Right front leg of a toy rover: it holds a free-rolling wheel and can be lowered 20 degrees by hand. 100,000 a year, fitted without tools.

Datum: pivot axis. Angles run from tailward towards up; "out" is from the rover's centre plane.
- Wheel axis 22.5 mm ahead, 17 below. Wheel bore 6.6 mm, narrowing to 6.4; hub from 17.7 to 24.6 out; tread centred at 31.
- Body stub: 7 mm, from 14.85 to 18.2 out. Two keys at -80 and 100 degrees, 24 wide, radius 4.4. From each key's higher-angle side a lug runs on 36 degrees, 17.2 to 18.2 out.
- A cover, fitted later at 18.4, puts a wedge at 68 to 87 degrees (radius 3.55 to 4.5, in to 15.6) to end the drop. Its sprung V tooth, tip at radius 5.25 and 40 degrees, marks the upper position.
- Worst load: the rover's whole 1 N on this wheel.

The lugs suggest a bayonet. I give the eye a 7.2 mm bore and two keyways, each the key's 24 degrees plus 40 of travel. The leg goes on 38 degrees low, the lugs pass through the keyways, and turning it up brings a ledge at 17.1 mm under them. At the bottom of its 20 degree drop, 16 degrees of each lug still hold. The keyway's end then meets the cover's wedge.

The eye is 11.2 mm across, with a V notch 0.35 mm deep at 40 degrees for the tooth.

The wheel turns on a stub of 6.4 mm moulded with the leg. Its stiff middle carries the load and two thin hooks, barbed at 24.8 mm, only retain the hub. With 1 N at the tread, 11.8 mm beyond the slits, a middle web 2 mm thick sees about 3 MPa.

ABS is stiff enough and springy enough for both jobs. The arm is 6.4 mm wide and 3 mm thick, sunk on both faces.

CAD program (build123d, mm):

```python
"""Leg right. x runs tailward and y up, with the pivot axis at x -14.5, y 30. z is 0 in the rover's centre plane.
The leg is drawn as a left one, with out along +z, and mirrored at the end, so that out is -z on the finished part."""

from functools import cache
from math import atan2, copysign, cos, degrees, radians, sin, tan
from build123d import *

def polar(centre, radius, angle):
    return (centre[0] + radius * cos(radians(angle)), centre[1] + radius * sin(radians(angle)))


def bearing(a, b):
    return degrees(atan2(b[1] - a[1], b[0] - a[0]))


WALL = 1.2
DRAFT = 0.7
PLAY = 0.2  # running fits, on the diameter
BITE = 0.2  # crush edges and ribs, on the diameter: twice a moulding's tolerance
LEAD = 0.3  # lead-in chamfers
BARB = 0.35
SLIT, HOOK_SUNK, HOOK_TIP = 1, 0.1, 1.1  # round a stub's hooks, which lie under its bearing face
RECESS = 0.3
SEAT_D = 2.5
PEG_D = SEAT_D + BITE
WHEEL_R = 13
HUB_OUT = 24.6
FRONT_AXLE = (-37, WHEEL_R)
STUB_D, STUB_SLIT, BOSS_R, BOSS_HOLE_D, BOSS_SINK = 6.4, 19.2, 7.3, 2.2, 1
WHEEL_HOOK = (STUB_D, 2.2, 1, 4.7, HUB_OUT + PLAY)  # stub's diameter, hook's width and thickness, reach of its window, catch
PLATE_IN, PLATE_OUT, LEG_OUT, LEG_WIDTH = 15, 17.5, 18, 6.4
LEG_PIVOT = (-14.5, 30)
LEG_STUB_D = 7
LEG_EYE_D = 11.2
KEY_SPAN, KEY_HEIGHT = 24, 0.9  # the stop keys on the body's stub
LEG_KEYS = (-80, 100)
LEG_ENTRY = 38
LEG_LEDGE = 17.1
LEG_SWEEP = LEG_ENTRY + 2
CLICK_AT = 40
CLICK_DEPTH = 0.35
CLICK_GAP = 0.1
ADD, CUT, KEEP = Mode.ADD, Mode.SUBTRACT, Mode.INTERSECT


def outline(points, corner=0, grow=0):
    """A polygon, moved outward by grow, with rounded corners."""
    with BuildSketch() as sketch:
        Polygon(*points, align=None)
        if grow:
            offset(amount=grow, kind=Kind.INTERSECTION)
        if corner:
            fillet(sketch.vertices(), corner)
    return sketch.sketch


def oblong(x0, x1, y0, y1, corner=0):
    return outline([(x0, y0), (x1, y0), (x1, y1), (x0, y1)], corner)


def sector(centre, inner, outer, start, end):
    with BuildSketch() as sketch:
        with BuildLine():
            for radius in (inner, outer):
                CenterArc(centre, radius, start, end - start)
            for angle in (start, end):
                Line(polar(centre, inner, angle), polar(centre, outer, angle))
        make_face()
    return sketch.sketch


def band(points, width):
    """A strip of even width along a line."""
    ways = [bearing(a, b) for a, b in zip(points, points[1:])]
    turns = [(b - a + 180) % 360 - 180 for a, b in zip(ways[:1] + ways, ways + ways[-1:])]
    edges = [[polar(p, width / 2 / cos(radians(turn / 2)), way + turn / 2 + side) for p, way, turn in zip(points, ways[:1] + ways, turns)] for side in (90, -90)]
    return outline(edges[0] + edges[1][::-1])


def prism(sketch, start, end, draft=0, plane=Plane.XY):
    """The sketch drawn out from start to end along the plane's normal; with draft it narrows on the way."""
    base, way = plane.offset(start), plane.z_dir * copysign(1, end - start)
    solid = Solid.extrude(base * sketch.face(), way * abs(end - start))
    if draft:
        walls = [face for face in solid.faces() if abs(face.normal_at().dot(way)) < 0.5]
        solid = solid.draft(walls, Plane(base.origin, z_dir=way), draft)
    return solid


def block(sketch, start, end, draft=0, plane=Plane.XY, mode=ADD):
    add(prism(sketch, start, end, draft, plane), mode=mode)


def turned(profile, at=(0, 0), plane=Plane.XY, mode=ADD):
    """A profile of (radius, height) revolved about the plane's normal at that point."""
    add(plane * Pos(at) * Solid.revolve(Plane.XZ * outline(profile).face(), 360, Axis.Z), mode=mode)


def boss(at, d, start, end, draft=0, plane=Plane.XY, mode=ADD):
    turned([(0, start), (d / 2, start), (d / 2 - abs(end - start) * tan(radians(draft)), end), (0, end)], at, plane, mode)


def hole(at, d, start, end, draft=0, plane=Plane.XY):
    boss(at, d, start, end, draft, plane, CUT)


def peg(at, start, end, d=PEG_D, plane=Plane.XY, draft=0):
    """A peg with a lead-in at its end."""
    tip = d / 2 - abs(end - start) * tan(radians(draft))
    turned([(0, start), (d / 2, start), (tip, end - copysign(LEAD, end - start)), (tip - LEAD, end), (0, end)], at, plane)


def hook_windows(at, angle, hook, floor):
    """The two openings through which the mould forms a stub's barbs."""
    d, width, _, reach, catch = hook
    with BuildSketch(mode=Mode.PRIVATE) as sketch:
        with Locations(Location(at, angle)):
            Rectangle(2 * reach, width + PLAY)
            Circle(d / 2 - HOOK_SUNK, mode=CUT)
    return [prism(window, catch, floor, -DRAFT) for window in sketch.faces()]


def hooked_stub(at, angle, hook, floor, root, slit):
    """A stiff stub that carries the load, with two thin hooks let into its sides. They bend from slit, and their windows open at floor."""
    d, width, thick, _, catch = hook
    stem, tip = d / 2 - HOOK_SUNK, catch + HOOK_TIP
    barb = (d + PLAY) / 2 - (catch - root) * tan(radians(DRAFT)) + BARB
    with BuildPart(mode=Mode.PRIVATE) as finger:
        turned([(0, slit), (stem, slit), (stem, catch), (barb, catch), (barb, catch + 0.25), (stem - 0.05, tip), (0, tip)])
        block(oblong(stem - thick, d, -width / 2, width / 2), tip, slit, -DRAFT, mode=KEEP)
    peg(at, root, tip, d, draft=DRAFT)
    for place in (Location(at, angle), Location(at, angle + 180)):
        block(place * oblong(stem - thick - SLIT - 0.1, d / 2 + 0.1, -width / 2 - SLIT - 0.1, width / 2 + SLIT + 0.1), tip, slit, DRAFT, mode=CUT)
        add(place * finger.part)
    add(hook_windows(at, angle, hook, floor), mode=CUT)


def stub_axle(at, angle):
    """A wheel's axle, blended into its boss and cored from behind."""
    turned([(0, PLATE_OUT), (STUB_D / 2 + LEAD, PLATE_OUT), (STUB_D / 2 - 0.1, PLATE_OUT + LEAD + 0.1), (0, PLATE_OUT + LEAD + 0.1)], at)
    hooked_stub(at, angle, WHEEL_HOOK, PLATE_IN, PLATE_OUT, STUB_SLIT)
    hole(at, BOSS_HOLE_D, PLATE_IN, STUB_SLIT - 1, DRAFT)


def key_way(at, stub_d, angle, back, forth):
    """The room in the leg's eye in which a key of the body's stub travels."""
    return sector(at, 1, stub_d / 2 + KEY_HEIGHT + PLAY, angle - KEY_SPAN / 2 - back, angle + KEY_SPAN / 2 + forth)


def click_tooth():
    """The section of the finger's tooth, and of the notch that it lies in."""
    rim = LEG_EYE_D / 2
    return Location(LEG_PIVOT, CLICK_AT) * outline([(rim - CLICK_DEPTH, 0), (rim + CLICK_GAP, -CLICK_DEPTH - CLICK_GAP), (rim + CLICK_GAP, CLICK_DEPTH + CLICK_GAP)])


@cache
def make_leg_left():
    angle = bearing(FRONT_AXLE, LEG_PIVOT)
    foot, knee = polar(FRONT_AXLE, BOSS_R + 0.3, angle), polar(LEG_PIVOT, -LEG_EYE_D / 2 - 0.4, angle)
    with BuildPart() as leg:
        boss(FRONT_AXLE, 2 * BOSS_R, PLATE_IN, PLATE_OUT)
        chamfer(leg.edges().filter_by(GeomType.CIRCLE), LEAD)
        block(band([FRONT_AXLE, LEG_PIVOT], LEG_WIDTH), PLATE_IN, PLATE_OUT)
        block(band([foot, polar(LEG_PIVOT, -LEG_STUB_D / 2, angle)], LEG_WIDTH), PLATE_OUT, LEG_OUT)
        peg(LEG_PIVOT, PLATE_IN, LEG_OUT, LEG_EYE_D)
        block(band([foot, knee], LEG_WIDTH - 2), LEG_OUT - RECESS, LEG_OUT, mode=CUT)
        block(band([foot, knee], LEG_WIDTH - 2 * WALL), PLATE_IN, PLATE_IN + 1.4, mode=CUT)
        hole(LEG_PIVOT, LEG_STUB_D + PLAY, PLATE_IN, LEG_OUT)
        hole(LEG_PIVOT, LEG_STUB_D + 2 * (KEY_HEIGHT + PLAY), LEG_LEDGE, LEG_OUT)
        for key in LEG_KEYS:
            block(key_way(LEG_PIVOT, LEG_STUB_D, key, LEG_SWEEP, 0), PLATE_IN, LEG_LEDGE, mode=CUT)
        block(click_tooth(), PLATE_IN, LEG_OUT, mode=CUT)
        hole(FRONT_AXLE, 2 * (BOSS_R - WALL), PLATE_IN, PLATE_IN + BOSS_SINK)
        stub_axle(FRONT_AXLE, angle)
    return leg.part


part = make_leg_left()
about = Plane.XY

with BuildPart() as mirrored:
    add(mirror(part, about, mode=Mode.PRIVATE))

result = mirrored.part
```
